Four infrared lamps on a drone's roof shine outward, and walls send some of the light back from the sides. The single receiver looks straight up, so this part must catch that light and pass it down.

Heights are from the floor of the seat in the black shield, on which the part rests.
- Receiver: lens 3.4 mm across, top at −0.1 mm, 940 nm.
- Shield: seat 7.6 mm across and 1.0 mm deep, with a 4.8 mm hole in its middle.
- Lid over it: underside at 1.1 mm, outer face at 2.1 mm, hole 6.0 mm across. It is fitted after this part and must keep it in.
- Visible light should stay out.
- Upside down, the 150 g aircraft may rest on it: 1.5 N.
- At most 15 mm high. 100,000 a year.

The light arrives from the side and the receiver looks up, so the part has to stand clear of the roof and scatter. I mould it in black acrylic that passes infrared and stops visible light.

It is a round post, 5.2 mm across and 6.1 mm high, with a rounded top, so it looks alike from every side. Inside is a hollow 3.4 mm wide at its mouth, as wide as the receiver's lens. Its surface is sparked rough in the mould, which scatters light from the sides down to the receiver. A sparked finish of about Ra 3 µm needs about 2° of taper a side; with only 0.5°, like the post's outside, the rough core would stick and scrape the acrylic as it is pulled. So the hollow tapers by 2° a side, from 3.4 mm at its mouth to 3.0 mm at its top, 5.1 mm up.

A flange 7.4 mm across and 1.0 mm thick lies in the shield's seat. The lid's hole is smaller, so the lid holds the post without glue, with 0.1 mm of play. Above the flange a foot of 5.8 mm fills the hole.

Above the foot the wall is 1.0 mm thick. 1.5 N on its 13 mm² is about 0.1 MPa.

CAD program (FreeCAD, mm):

```python
"""Receiver post. Its black resin passes infrared, and its hollow is sparked rough to scatter light from the sides. z = 0 is the floor of the seat in the light shield, on which it rests."""

import math
import FreeCAD as App
import Part
from FreeCAD import Vector

DRAFT = 1
UNIT_ROOF = 55.3
POST_D = 5.2
POST_TOP = 60.3
POST_FOOT, POST_FLANGE = (5.8, 57.2), 7.4  # diameter and top of its foot
SHIELD_TOP = 54.2


def pin(d, high, lean=DRAFT):
    """A boss or a cored hole, d across at z = 0 and narrowing toward its top."""
    return Part.makeCone(d / 2, d / 2 - high * math.tan(math.radians(lean)), high, Vector(0, 0, 0))


def round_top(shape, high, radius):
    """Fillet the rim at the height high."""
    return shape.makeFillet(radius, [e for e in shape.Edges if e.CenterOfMass.z > high - 0.01])


high = POST_TOP - SHIELD_TOP
post = round_top(pin(POST_D, high, 0.5), high, 2)
foot = pin(POST_FOOT[0], POST_FOOT[1] - SHIELD_TOP)
flange = pin(POST_FLANGE, UNIT_ROOF - 0.1 - SHIELD_TOP)
post = post.multiFuse([foot, flange]).removeSplitter()

hollow = pin(POST_D - 1.8, high - 1, 2)  # the sparked core needs this much draft
hollow = round_top(hollow, high - 1, 1)

result = post.cut(hollow)
Part.show(result)
```
